- Drives the hollow input of a robot's base gear unit from a belt; 100 needed a year.
- Gear input: end face with a centring rim 42 mm across, bore 29 mm, six M3 threads 4.5 mm deep on a 35.5 mm circle.
- Belt: round-tooth, 5 mm pitch, 9 mm wide, endless. Its middle runs 7 mm from the input's end face. The motor's pulley has 30 teeth and two flanges, and the ratio is 1 to 1.
- The belt goes on from the free end after the pulley is fitted.
- A cable tube, 27 mm outside, passes through the middle. It turns only slowly, with the robot, and must not touch.
- Speed up to 4,500 rpm; peak torque 3.8 N m. Dry, closed housing.

A ratio of 1 to 1 means 30 teeth, which gives a tip diameter of 46.6 mm. The peak belt pull is 3.8 / 0.0239 = 159 N, light enough for 6061-T6. The blank is turned from 55 mm bar and the tooth gaps are milled.

A 1.5 mm deep recess fits over the input's 42 mm rim and centres the pulley. The bore is 30 mm, which leaves 1.5 mm all round the cable tube.

The toothed face is 11 mm wide for the 9 mm belt. There is one flange only, on the gear's side. The free end stays open so that the endless belt can slide on, and the motor's pulley guides it on both sides.

Six screws pass through the full 12.5 mm. Their heads end 20.5 mm from the axis, inside the tooth roots at 21.1 mm, so the belt passes over them.

The model, in CadQuery:

```python
"""J1 pulley."""

import math
import cadquery as cq

CLEAR = {3: 3.4}
COUPLING_PILOT = 1.5

# The reducer's input end
bore = 29 / 2 + 0.5
in_d = 42
in_pcd = 35.5
in_count = 6

# A round-tooth belt stage
pitch = 5
driven = 30
collar = 1.5
# Land inside the pitch line, groove depth and width, face between flanges
land, deep, wide, face = 0.572, 2.16, 3.2, 11

radius = driven * pitch / (2 * math.pi)
tip = radius - land
top = collar + face

# z = 0 lies on the reducer's input end, and z points away from the reducer.
# Both outlines are listed from the lower end to the upper.
outside = [(tip + 2.3, -COUPLING_PILOT), (tip + 2.3, collar), (tip, collar), (tip, top)]
inside = [(in_d / 2, -COUPLING_PILOT), (in_d / 2, 0), (bore, 0), (bore, top)]

pulley = (
    cq.Workplane("XZ")
    .polyline(outside + inside[::-1])
    .close()
    .revolve(360, (0, 0, 0), (0, 1, 0))
)

# Screw holes
pulley = (
    pulley.copyWorkplane(cq.Workplane("XY", origin=(0, 0, top)))
    .polarArray(in_pcd / 2, 0, 360, in_count)
    .hole(CLEAR[3])
)

# Cuts the round-bottomed tooth gaps of a pulley, from z upward.
gaps = (
    cq.Workplane("XY", origin=(0, 0, collar))
    .polarArray(radius - land - deep + wide / 2 + 1, 0, 360, driven)
    .slot2D(2 + wide, wide)
    .extrude(face)
)

result = pulley.cut(gaps)
```
